- Soft part of a robot's side bumper. Two lie one above the other on each side, under a cloth cover.
- Datum: the bumper's inner corner, with y outward. The inner corners of one side are 664.4 mm apart.
- Backing board: 125 mm high, with its outer face at y = 19.4 mm. The two rolls together must cover its height.
- At both ends a roll of the same section comes round the corner at a right angle. No hard corner may show between them.
- Soft depth in front of the board: 55 to 70 mm.
- Bump: 49 kg at 2 m/s, or 98 J, shared by two rolls.
- Indoors. Four needed a year.

A bump of 98 J has to be taken up over a long stroke. If the foam gives about 40 mm, the mean force is 2.5 kN, shared by two rolls. The real stroke depends on the foam and is to be tested.

I use round foam tube, 63.5 mm outside with a 20 mm bore. Two of them make 127 mm, just over the board's 125 mm, and the depth is within the limits. Ready-made tube needs only a saw, which suits four pieces.

Both ends are mitred at 45°, so the foam continues round the corner at full depth. Against the board the roll is 703.2 mm long, the same as the board's outer face. On the outside it is 830.2 mm long.

CAD program (FreeCAD, mm):

```python
"""Side roll."""

import FreeCAD as App
import Part
from FreeCAD import Vector

FRAME = 330.2  # half the side
BOARD_T = 19
ROLL_D = 63.5
ROLL_BORE = 20
CLOTH = 0.4
ROLL_Y = CLOTH + BOARD_T + ROLL_D / 2
BUMPER_PLAY = 2  # round the frame, so that a half lifts off
BUMPER = FRAME + BUMPER_PLAY
BUMPER_SIDE = 2 * BUMPER


def mitre(shape, length):
    """Mitres the corner end, and the other end too on a side's whole length."""
    reach = 100
    far_end = length + reach if length == BUMPER_SIDE else length
    outline = Part.makePolygon([
        Vector(0, 0, -reach),
        Vector(length, 0, -reach),
        Vector(far_end, reach, -reach),
        Vector(-reach, reach, -reach),
        Vector(0, 0, -reach),
    ])
    return shape.common(Part.Face(outline).extrude(Vector(0, 0, 2 * reach)))


length = BUMPER_SIDE

start = Vector(-100, ROLL_Y, 0)
axis = Vector(1, 0, 0)
roll = Part.makeCylinder(ROLL_D / 2, length + 200, start, axis)
roll = roll.cut(Part.makeCylinder(ROLL_BORE / 2, length + 200, start, axis))
roll = mitre(roll, length)

result = roll
Part.show(result)
```
